This door closes the tail of a small quadcopter behind a 10 g slide-in battery. It must open by fingernail, swing out and up through 100°, and stay shut in a 1 m fall.

Datum: middle of the hinge axis, x along it, y outward, z up.

- Hinge: the two shells close round it in a 2.3 mm bore, 26.1 mm long overall.
- Opening: 23.3 mm wide at the axis, narrowing to 21.9 mm at z −13.6.
- Stops: inner faces at y −1.1, along both sides.
- Floor: z −13.6 to −14.5, with a slot 3.4 × 2.3 mm centred at x 8.6, y 0.
- Battery: rear face at y −1.7, from z −5.4 to −13.4.

Owners will open it before and after every flight. Yearly need: 100,000.

Frequent opening without tools suggests a latch that is part of the door, so the whole piece is one ABS moulding. The panel is 2 mm thick and 13.2 mm high. It tapers from 22.8 to 21.4 mm to follow the opening. Two 2 mm pegs, 1.5 mm long, form the hinge and are trapped when the shells close.

A 1.8 mm slot frees a strip 2.4 mm high along the bottom edge. Its tooth is 1.4 mm high and drops into the floor slot, with a ramp on the inner side so that the door snaps shut. The tooth must rise 1.0 mm to clear the floor. With an 0.8 mm rib on the strip, that takes 3 × 2,200 × 3.2 × 1.0 / 17.1³, about 4 N.

The rib also stiffens the strip against a push from the battery. It ends in a nib, 5 mm wide, for the fingernail.

CAD program (CadQuery, mm):

```python
"""Battery door."""

import math
import cadquery as cq

SHUT_OFF = 3  # degrees that each side of the opening leans, and the door's side with it
DOOR_WIDE = 21.4
DOOR = 2
DOOR_HIGH = 13.2
DOOR_PEG = 1.5
DOOR_TOP_WIDE = DOOR_WIDE + 2 * DOOR_HIGH * math.tan(math.radians(SHUT_OFF))  # its sides lean with its opening
LATCH_ROOT = -8.5
LATCH_END = 10
LATCH = 2.4
LATCH_GAP = 1.8
TOOTH_X, TOOTH_WIDE, TOOTH = 8.6, 2.6, 1.4
LATCH_RIB, NIB, NIB_WIDE = 0.8, 3.6, 5

# about its hinge, with the outside toward +y
door = (
    cq.Workplane("XZ")
    .polyline([
        (-DOOR_WIDE / 2, -DOOR_HIGH),
        (DOOR_WIDE / 2, -DOOR_HIGH),
        (DOOR_TOP_WIDE / 2, 0),
        (-DOOR_TOP_WIDE / 2, 0),
    ])
    .close()
    .extrude(DOOR / 2, both=True)
)
latch_gap = (
    cq.Workplane("XZ")
    .moveTo(LATCH_ROOT, LATCH - DOOR_HIGH)
    .rect(DOOR_WIDE, LATCH_GAP, centered=False)
    .extrude(DOOR, both=True)
)
latch_end = (
    cq.Workplane("XZ")
    .moveTo(LATCH_END, -DOOR_HIGH)
    .rect(DOOR_WIDE, LATCH, centered=False)
    .extrude(DOOR, both=True)
)
door = door.cut(latch_gap).cut(latch_end)

hinge = cq.Workplane("YZ").circle(DOOR / 2).extrude(DOOR_TOP_WIDE / 2 + DOOR_PEG, both=True)
tooth = (
    cq.Workplane("YZ")
    .workplane(offset=TOOTH_X)
    .polyline([
        (-DOOR / 2, -DOOR_HIGH),
        (0.5, -DOOR_HIGH - TOOTH),
        (DOOR / 2, -DOOR_HIGH - TOOTH),
        (DOOR / 2, -DOOR_HIGH),
    ])
    .close()
    .extrude(TOOTH_WIDE / 2, both=True)
)

# a rib stiffens the latch against a push on the door, and ends in the nail's nib
rib_plane = cq.Workplane("XY", origin=(-DOOR_WIDE / 2, DOOR / 2, -DOOR_HIGH))
latch_rib = rib_plane.box(DOOR_WIDE / 2 + LATCH_END, LATCH_RIB, LATCH, centered=False, combine=False)
root_rib = rib_plane.box(DOOR_WIDE / 2 + LATCH_ROOT, LATCH_RIB, DOOR_HIGH / 2, centered=False, combine=False)
nib = (
    cq.Workplane("ZX", origin=(LATCH_END - NIB_WIDE / 2, DOOR / 2 + LATCH_RIB, LATCH / 2 - DOOR_HIGH))
    .rect(LATCH, NIB_WIDE)
    .extrude(NIB - LATCH_RIB, taper=3)
)

result = door.union(hinge).union(tooth).union(latch_rib).union(root_rib).union(nib)
```
